Four lift-off side panels of our cabinet are 1.5 mm steel sheet, up to about 680 mm wide and 1630 high. Screws hold them only near the corners, at 292 and 1878 mm above the floor. Unaided they drum, and flap when someone carries them.

Each panel gets two upright stiffeners on its inner face, centred 59 mm from its side edges. Heights are from the floor. The recessed hand pulls end at 871 mm. Some panels have a cut-out in their upper corner that starts at 1766. Cable plates stand 33 mm behind the panel's inner face.

Use one part for all positions. It lives indoors, is painted with the panel, and must leave no mark on the outside. Quantity: 160 a year.

A channel in the panel's own 1.5 mm DC01 sheet does this. It is laser cut, bent twice, spot welded to the panel and powder coated with it. Equal sheets take spot welds well, and the 40 mm channel gives the electrodes a flat of 34 to work on. A common electrode would dent the outside of the panel, so a broad, flat copper plate backs the welds there, and any trace is sanded flush before coating.

The web lies on the panel and the flanges point inward. They stand 15 mm high, which leaves 18 mm to the cable plates. The section has a second moment of area of about 2000 mm⁴. The whole 680 mm panel has 680 x 1.5³ / 12 = 190 mm⁴, so each channel is some ten times as stiff as the sheet it supports.

It is 860 mm long and runs from 890 to 1750 mm above the floor. That keeps it 19 mm over the hand pulls and 16 under the cut-out, so one length fits all eight places.

The model, in FreeCAD:

```python
"""Panel stiffener, drawn lying down.

x runs up the panel, with x = 0 at 1320 mm above the floor.
The web lies on the panel's inner face at z = 0, and z points into the cabinet.
"""

import math

import FreeCAD as App
import Part
from FreeCAD import Vector

SKIN = 1.5
STIFFENER_Z = (890, 1750)
STIFFENER_W = 40
STIFFENER_H = 15

width = STIFFENER_Z[1] - STIFFENER_Z[0]
depth = STIFFENER_W
t = SKIN
front = STIFFENER_H
back = STIFFENER_H

x = (-width / 2, width / 2)
y = (-depth / 2 + 2 * t, depth / 2 - 2 * t)


def line(start, end):
    """A straight edge of the section, between two (y, z) points."""
    return Part.LineSegment(Vector(x[0], *start), Vector(x[0], *end)).toShape()


def bend(corner, r, side):
    """A quarter arc from the sheet up to the flange; side is 1 for the back, -1 for the front."""
    d = r * math.sqrt(0.5)
    return Part.Arc(
        Vector(x[0], corner, 2 * t - r),
        Vector(x[0], corner + side * d, 2 * t - d),
        Vector(x[0], corner + side * r, 2 * t),
    ).toShape()


section = Part.Wire([
    line((y[0], 0), (y[1], 0)),
    bend(y[1], 2 * t, 1),
    line((y[1] + 2 * t, 2 * t), (y[1] + 2 * t, back)),
    line((y[1] + 2 * t, back), (y[1] + t, back)),
    line((y[1] + t, back), (y[1] + t, 2 * t)),
    bend(y[1], t, 1),
    line((y[1], t), (y[0], t)),
    bend(y[0], t, -1),
    line((y[0] - t, 2 * t), (y[0] - t, front)),
    line((y[0] - t, front), (y[0] - 2 * t, front)),
    line((y[0] - 2 * t, front), (y[0] - 2 * t, 2 * t)),
    bend(y[0], 2 * t, -1),
])
sheet = Part.Face(section).extrude(Vector(width, 0, 0))

result = sheet
Part.show(result)
```
